For the wheels of a slope mower we need the cross bars that bite into wet turf, twelve to a wheel and 960 a year. Each bar joins a 4 mm aluminium disc of 98 mm radius to an aluminium ring of 85 to 98 mm radius, whose near face is 46 mm from the disc's inner face, and its tips must run at 107 mm radius. One bar may have to take 245 N of weight and 224 N of thrust; the disc has windows out to 68 mm radius, and mud must be able to fall out of the wheel.

At 960 a year the bar should be one flat cut with no machining. It is laser-cut from 4 mm 5052 sheet, which welds to the disc and the ring.

Grip comes from four teeth, 10 mm high, with tips under 1 mm wide so that they pierce the turf under a light machine.

The inner end starts at 76 mm radius. It slots through the disc's full thickness and still leaves 8 mm of disc outside the windows. From there the lower edge rises toward the ring, which saves weight and opens the wheel for mud; a 10 mm radius eases the corner.

The other end butts against the ring's face. Thrust at mid-bar gives 224 N × 42 mm / 4 = 2.4 N m. On a section 17 mm high and 4 mm thick that is about 52 MPa, well below the sheet's yield.

The part in CadQuery (millimetres):

```python
"""Grouser. x runs along the axle from the disc's inner face, y is the radius."""

import cadquery as cq

AXLE_Z = 107
DISC_R = 98
DISC_T = 4
WHEEL_W = 52
RING_IN = 85
RING_T = 6
TEETH = 4
GROUSER_T = 4
GROUSER_FOOT = 76
TIP_R = AXLE_Z

length = WHEEL_W - RING_T
pitch, root = length / TEETH, DISC_R - 1
saw = [p for k in range(TEETH, 0, -1) for p in (((k - 0.52) * pitch, TIP_R), ((k - 0.6) * pitch, TIP_R), ((k - 1) * pitch, root))]

result = (
    cq.Workplane("XY")
    .workplane(offset=-GROUSER_T / 2)
    .polyline([(0, GROUSER_FOOT), (DISC_T + 8, GROUSER_FOOT), (length, RING_IN + 1), (length, root), *saw])
    .close()
    .extrude(GROUSER_T)
    .edges("|Z")
    .edges(cq.selectors.NearestToPointSelector((DISC_T + 8, GROUSER_FOOT, 0)))
    .fillet(10)
)
```
